Please design the removable hood over the back of a drone's nose. It covers the camera mount and carries the satellite receiver, so it must let radio signals through.

Datum: x = 0 is the joint plane with the nose, x grows negative toward the back, and z is height. The hood starts 0.3 above the back shell's edge at z = 433 and closes at the tip, z = 561. Its outside continues the hull. Half width and depth are 53 and 63 at z = 460, 48 and 49 at 495, 39 and 32 at 524, 25 and 19 at 546.

The nose has M2.5 threads in the joint plane at y = ±43, z = 446 and y = ±20, z = 533. A strap holds the lower edge down as far as z = 438. The receiver is a 49 x 32 board, 19 g, with two 2.7 holes at y = ±21; it sits at x = -36, z = 463. The camera mount reaches to x = -8.

Air load is about 5 N outward, in rain. We need 250 a year.

The hood is a light, doubly curved shell with deep columns inside, and it must pass satellite signals. At 250 a year, sintered PA12 does this without a tool, and the columns need no draft.

The skin is 1 mm, because 5 N spread over the whole hood is little. Four columns, 7.8 mm across, run from the joint plane to the skin. Each has a 5.4 mm well for the screw head and a 2.9 mm hole. The heads seat 2 mm above the joint, so short screws reach the nose and clamp solid material, not the skin.

Two 7 mm posts grow inward from the back and end at x = -36. They take M2.5 inserts for the receiver, which therefore comes away with the hood and leaves the camera mount free. That keeps the board more than 20 mm from the mount.

The lower edge has no screws of its own beyond the pair at z = 446, since the strap holds it.

CAD program (CadQuery, mm):

```python
"""Hood."""

import math
import cadquery as cq

THIN_WALL = 1
SEAM = 0.3  # gap round covers
DRAFT = 1  # from x = 0, where the fuselage's halves and the hood part
HULL = [(5, 11, -70, 10, 0.7, 0.7), (50, 26, -71, 11, 0.7, 0.8), (100, 42, -73, 15, 0.75, 0.9), (147, 50, -77, 25, 0.82, 0.96),
        (200, 54, -80, 30, 0.84, 1), (280, 56, -80, 35.5, 0.84, 1), (370, 56, -79, 42, 0.84, 1), (425, 55, -71, 44, 0.74, 1),
        (460, 53, -63, 43, 0.68, 0.95), (495, 48, -49, 38, 0.62, 0.85), (524, 39, -32, 31, 0.56, 0.75), (546, 25, -19, 21, 0.53, 0.62),
        (557, 13, -11, 11, 0.51, 0.53), (561, 3, -3, 3, 0.5, 0.5)]
NOSE_Z = 433


def faired(rows, count):
    """Rows at even steps on curves that pass through the given ones without overshoot."""
    steps = [math.hypot(b[0] - a[0], max(abs(v - u) for u, v in zip(a[1:4], b[1:4]))) for a, b in zip(rows, rows[1:])]
    rates = [[(v - u) / h for u, v in zip(a, b)] for a, b, h in zip(rows, rows[1:], steps)]
    slopes = [rates[0], *([2 * p * q / (p + q) if p * q > 0 else 0 for p, q in zip(a, b)] for a, b in zip(rates, rates[1:])), rates[-1]]
    out = []
    for i in range(count):
        s, k = i * sum(steps) / (count - 1), 0
        while k < len(steps) - 1 and s > steps[k]:
            s, k = s - steps[k], k + 1
        t, h = s / steps[k], steps[k]
        out.append(tuple((1 + 2 * t) * (1 - t) ** 2 * a + t * (1 - t) ** 2 * h * p + t * t * (3 - 2 * t) * b + t * t * (t - 1) * h * q
                         for a, b, p, q in zip(rows[k], rows[k + 1], slopes[k], slopes[k + 1])))
    return out


def taper(depth, angle=DRAFT):
    return abs(depth) * math.tan(math.radians(angle))


def oval(z, half, back, belly, full_back, full_belly):
    """A level section of four fair quarters."""
    quarters = []
    for x, full, side, way in ((belly, full_belly, -1, 1), (belly, full_belly, 1, -1), (back, full_back, 1, 1), (back, full_back, -1, -1)):
        flank, corner, crown = cq.Vector(0, side * half, z), cq.Vector(x, side * (half - taper(x)), z), cq.Vector(x, 0, z)
        poles = [flank + (corner - flank) * (full * f) for f in (0, 0.6, 1)] + [crown + (corner - crown) * (full * f) for f in (1, 0.6, 0)]
        quarters.append(cq.Edge.makeBezier(poles[::way]))
    return cq.Wire.assembleEdges(quarters)


def lofted(rows, count, inset=0):
    """A body along z through rows; with an inset, the room inside it."""
    rows = faired(rows, count)
    near = [(rows[max(k - 1, 0)], rows[min(k + 1, count - 1)]) for k in range(count)]
    wall = lambda a, b, i: inset * math.hypot(1, (b[i] - a[i]) / (b[0] - a[0]))
    rows = [(r[0], r[1] - wall(a, b, 1), r[2] + wall(a, b, 2), r[3] - wall(a, b, 3), *r[4:]) for r, (a, b) in zip(rows, near)]
    return cq.Solid.makeLoft([oval(*r) for r in rows if min(r[1], (r[3] - r[2]) / 2) > 2.5])


def hull(inset=0):
    return cq.Workplane(obj=lofted(HULL, 44, inset))


def pegs(places, d, x0, x1):
    """A boss or a hole at each (y, z), from x0 to x1."""
    return cq.Workplane("YZ").workplane(offset=x0).pushPoints(places).circle(d / 2).extrude(x1 - x0)


HOOD_SCREW_X = -2
HOOD_SCREWS = [(side * y, z) for side in (1, -1) for y, z in ((43, 446), (20, 533))]
GNSS_X, GNSS_Z = -36, 463
GNSS_SCREW_Y = 21
GNSS_SCREWS = [(side * GNSS_SCREW_Y, GNSS_Z) for side in (1, -1)]
SCREW_D = 2.5
INSERT_LENGTH = 4
CLEAR = 2.9  # ISO 273, medium
HEAD_ROOM = 5.4


def make_hood():
    # the hollow inside the skin, less the columns and the receiver's posts
    room = (
        hull(THIN_WALL)
        .cut(pegs(HOOD_SCREWS, HEAD_ROOM + 2.4, HOOD_SCREW_X - 70, HOOD_SCREW_X + 4), clean=False)
        .cut(pegs(GNSS_SCREWS, 7, GNSS_X - 30, GNSS_X), clean=False)
    )
    block = cq.Workplane("XY", origin=(-99, -700, NOSE_Z + SEAM)).box(99, 1400, 600 - NOSE_Z - SEAM, centered=False)
    return (
        hull()
        .intersect(block, clean=False)
        .cut(room, clean=False)
        # clearance holes with room for the heads
        .cut(pegs(HOOD_SCREWS, CLEAR, HOOD_SCREW_X - 0.5, HOOD_SCREW_X + 8), clean=False)
        .cut(pegs(HOOD_SCREWS, HEAD_ROOM, HOOD_SCREW_X - 60, HOOD_SCREW_X), clean=False)
        # holes for heat-set inserts: 1 over the thread, and 1.5 deeper than the insert
        .cut(pegs(GNSS_SCREWS, SCREW_D + 1, GNSS_X - INSERT_LENGTH - 1.5, GNSS_X + 0.5), clean=False)
    )


result = make_hood()
```
